Two of these close the side windows of a toy gyroscope's cage. A child grips the toy by them while pulling its cord.

From the rotor's axis (z) and mid-plane, with x outward:
- Rotor: 24.2 mm radius, 4.75 mm to each side. It must never be touched, even under a firm grip.
- Window lips: inner corners at x 23.2, y ±14. The room behind them reaches z ±5.9.
- Cage end discs: 14.8 mm radius, their foot fillets reaching 15.4 mm at z ±12.
- A split peg enters at x 20 from each end face, z ±15. It is 7.2 mm across, 7.6 mm over its sprung pads, and 4.8 mm long.
- An arm's eye, 4.95 mm in radius, turns about x 30 between z 10 and 15.
- The outer face takes the same peg at its centre.
- A child fits it by hand, and it stays put until the pegs are in.
- Smoke-clear; 100,000 a year.

Clear and tough points to polycarbonate, moulded as a 1.4 mm shell and drawn along x. Its ends slope back, and the arm's eye passes the end sockets with about 0.1 mm to spare.

The end sockets are C-shaped. A full ring round the peg would reach in to x 15.1 and foul the disc's fillet, so each opens 4.6 mm toward the axis. Since its peg spreads it for good, the socket runs out through the wall, and the corner inside is rounded.

The centre boss stands out to x 30.8, which leaves the peg's tip at 26. Its socket has no floor that a hand could push onto the rotor. The nearest corners, on four locating lugs, clear the rim by nearly 0.8 mm.

Two slim spring arms catch behind the window's lips. Their barbs have a 35° holding face, so the cover clicks in and comes out with a light pull. They only have to hold it until the pegs take over. Four slides form the C sockets and the hooks.

CAD program (CadQuery, mm):

```python
"""Cover plate. Snaps into a side window of the cage. A C-shaped socket at each end takes an anchor pin."""

from math import cos, radians, sin, tan
import cadquery as cq

PITCH = 10
HALF = PITCH / 2
MOUTH_D, MOUTH_DEEP, MOUTH_DRAFT = 8, 0.85, 3
BORE_D, LAND_AT, LAND_TO = 7.3, 2.3, 3.9  # the land that the pads press on has no draft
LEAD = 0.3  # lead-in chamfer
DRAFT = 1
FINE_DRAFT = 0.55
CAGE_H = 15
WINDOW_AT, WINDOW_R, WINDOW_FLARE = 16, 17.3, 35
LIP = 1
ROOM_H = 5.9
COVER_WALL, COVER_PLAY = 1.4, 0.3
COVER_RIDGE, COVER_WING, COVER_END = (28, 9.2, 7.7), (24.2, 14.6, 8.3), (22, 4, 11.9)
COVER_VALLEY_X, COVER_VALLEY_Y, COVER_EDGE_Y = 27.2, 6, 14.3
COVER_BOSS_X = 30.8  # its socket runs through the wall, so that a hand's grip presses no floor onto the rotor's rim
COVER_PLINTH_R, COVER_PLINTH_H, COVER_BLEND = 7.2, 0.4, 1.5
COVER_PIN_X, CLIP_R, CLIP_GAP = 2 * PITCH, 4.92, 4.6
CLIP_DEEP, CLIP_COVE = 6.5, 3  # each C-shaped socket runs out through the wall, whose inside corner is rounded there: its pin spreads it for good
LUG_X, LUG_Y, LUG_H, LUG_PLAY = (21.5, 24.2), (12.7, 13.8), 1.2, 0.15  # four lugs pilot it in the window, and back it while its pins go in
HOOK_Z, HOOK_AT, HOOK_BARB, HOOK_LAND = (2, 3.5), 23.1, 0.55, 0.1  # two hooks catch 0.35 behind the window's lips, and keep it there until its pins are in
HOOK_RAMP = 35  # the barb's holding face lets go with a light pull
HOOK_ROOT, HOOK_GAP, HOOK_CORNER = -3.5, 0.8, 0.5  # each hook is a spring arm that runs from a lug along the wing's edge; its corner toward the rotor is cut off
SIDES = (1, -1)


def slope(angle):
    return tan(radians(angle))


def turned(points):
    """An outline of (radius, z) points turned about z."""
    return cq.Workplane("XZ").polyline(points).close().revolve(360, (0, 0, 0), (0, 1, 0))


def socket(depth):
    """A blind socket, from z = 0 down."""
    r, mouth, entry = BORE_D / 2, MOUTH_D / 2 - MOUTH_DEEP * slope(MOUTH_DRAFT), BORE_D / 2 + (LAND_AT - MOUTH_DEEP) * slope(FINE_DRAFT)
    return turned([
        (0, 0),
        (MOUTH_D / 2, 0),
        (mouth, -MOUTH_DEEP),
        (entry, -(MOUTH_DEEP + mouth - entry)),
        (r, -LAND_AT),
        (r, -LAND_TO),
        (r - (depth - LAND_TO) * slope(FINE_DRAFT), -depth),
        (0, -depth),
    ])


def paired(body):
    """The body and its copy turned half round about x."""
    return body.union(body.rotate((0, 0, 0), (1, 0, 0), 180))


def at_ends(body):
    """The body at each end of the cage, on the pin's axis."""
    return paired(body.translate((COVER_PIN_X, 0, CAGE_H)))


def faceted(facets, inset=0):
    """The convex body behind the facets, each a point and its outward normal."""
    body = cq.Workplane("XY").box(80, 80, 80)
    for point, normal in facets:
        normal = cq.Vector(normal).normalized()
        plane = cq.Plane(origin=cq.Vector(point) - normal * inset, normal=normal)
        body = body.cut(cq.Workplane(plane).rect(300, 300).extrude(200))
    return body


def cover_facets():
    ridge, wing, end = cq.Vector(COVER_RIDGE), cq.Vector(COVER_WING), cq.Vector(COVER_END)
    corner = (end - wing).cross(ridge - wing)
    facets = [(COVER_RIDGE, (1, 0, 0))]
    for s in SIDES:
        facets += [((ridge.x, s * ridge.y, 0), (wing.y - ridge.y, s * (ridge.x - wing.x), 0)), ((ridge.x, 0, s * ridge.z), (end.z - ridge.z, 0, s * (ridge.x - end.x)))]
        facets += [((wing.x, s * wing.y, k * wing.z), (corner.x, s * corner.y, k * corner.z)) for k in SIDES]
    return facets


def cover_room():
    ends = [((COVER_PIN_X, 0, s * COVER_END[2]), (2 * slope(DRAFT), 0, s)) for s in SIDES]
    return (
        faceted([*cover_facets(), *ends, ((COVER_VALLEY_X, 0, 0), (1, 0, 0))], COVER_WALL)
        .edges("|Y")
        .filter(lambda edge: COVER_PIN_X <= edge.Center().x <= COVER_END[0])
        .fillet(CLIP_COVE)
    )


def cover_outline():
    """All that lies within the outline of one of the cage's windows."""
    inset = LIP + COVER_PLAY
    radius, flare = WINDOW_R - inset, radians(WINDOW_FLARE)
    x, y = WINDOW_AT + WINDOW_R - radius * cos(flare), radius * sin(flare)
    far = (x + 15 * sin(flare), y + 15 * cos(flare))
    return (
        cq.Workplane("XY")
        .moveTo(x, y)
        .threePointArc((WINDOW_AT + inset, 0), (x, -y))
        .lineTo(far[0], -far[1])
        .lineTo(40, -far[1])
        .lineTo(40, far[1])
        .lineTo(*far)
        .close()
        .extrude(CAGE_H + 2, both=True)
    )


def hook_gap(reach):
    """The slot that frees a hook's arm from its wing, from inside the cover out by reach."""
    start, end = HOOK_ROOT + HOOK_GAP / 2, HOOK_Z[1]
    return (
        cq.Workplane("XZ", origin=(0, LUG_Y[0] - LEAD, 0))
        .center(HOOK_AT + HOOK_GAP / 2, (start + end) / 2)
        .slot2D(end - start + HOOK_GAP, HOOK_GAP, 90)
        .extrude(-reach)
    )


def ring(depth, top):
    return turned([(0, top), (CLIP_R - top * slope(FINE_DRAFT), top), (CLIP_R + depth * slope(FINE_DRAFT), -depth), (0, -depth)])


def prism(outline, foot, height):
    return cq.Workplane("XY", origin=(0, 0, foot)).polyline(outline).close().extrude(height)


end_z = COVER_END[2]
cover = (
    faceted([*cover_facets(), *[((0, 0, s * end_z), (0, 0, s)) for s in SIDES], *[((0, s * COVER_EDGE_Y, 0), (0, s, 0)) for s in SIDES]])
    .edges("|Z")
    .filter(lambda edge: abs(abs(edge.Center().y) - COVER_RIDGE[1]) < 0.01)
    .fillet(COVER_BLEND)
)
rise = COVER_RIDGE[0] - COVER_VALLEY_X
valley = (
    cq.Workplane("XY")
    .polyline([(COVER_VALLEY_X, rise - COVER_VALLEY_Y), (COVER_RIDGE[0], -COVER_VALLEY_Y), (COVER_RIDGE[0], COVER_VALLEY_Y), (COVER_VALLEY_X, COVER_VALLEY_Y - rise)])
    .close()
    .extrude(end_z, both=True)
)
cover = (
    cover.cut(valley)
    .union(at_ends(ring(HALF + 0.5, end_z - CAGE_H)))
    .cut(cover_room())
    .intersect(cover_outline())
)

# the boss on its plinth, and its socket
plinth = cq.Workplane("YZ", origin=(COVER_VALLEY_X, 0, 0)).circle(COVER_PLINTH_R).extrude(COVER_PLINTH_H, taper=30)
boss = cq.Workplane("YZ", origin=(COVER_VALLEY_X - 0.5, 0, 0)).circle(HALF + 0.1).extrude(COVER_BOSS_X - COVER_VALLEY_X + 0.5, taper=DRAFT)
boss_socket = socket(PITCH).rotate((0, 0, 0), (0, 1, 0), 90).translate((COVER_BOSS_X, 0, 0))
cover = cover.union(plinth).union(boss).cut(boss_socket)

clip_h = CAGE_H - end_z
wide = CLIP_GAP / 2
narrow = wide - 2 * clip_h * slope(DRAFT)
clip_gap = (
    cq.Workplane("YZ")
    .polyline([(-narrow, -clip_h), (narrow, -clip_h), (wide, clip_h), (-wide, clip_h)])
    .close()
    .extrude(-PITCH)
)
clip = ring(clip_h, 0).cut(clip_gap)
cover = cover.union(at_ends(clip)).cut(at_ends(socket(CLIP_DEEP)))

(tip, root), (inner, outer) = LUG_X, LUG_Y
crest = HOOK_AT - HOOK_BARB / slope(HOOK_RAMP)
lug = [(root, inner), (root, outer), (tip + LEAD, outer), (tip, outer - LEAD), (tip, inner)]
blade = [*lug[:2], (tip, outer), (tip, inner + HOOK_CORNER), (tip + HOOK_CORNER, inner)]
barb = [(HOOK_AT, outer), (crest, outer + HOOK_BARB), (crest - HOOK_LAND, outer + HOOK_BARB), (tip, outer + LUG_PLAY), (tip, outer)]
lug_z = ROOM_H - LUG_PLAY - LUG_H
catch = prism(lug, lug_z, LUG_H).mirror("XY", union=True)
for outline, foot in ((blade, -lug_z), (barb, HOOK_Z[0])):
    catch = catch.union(prism(outline, foot, HOOK_Z[1] - foot))
cover = cover.union(paired(catch)).cut(paired(hook_gap(HALF)))

result = cover
```
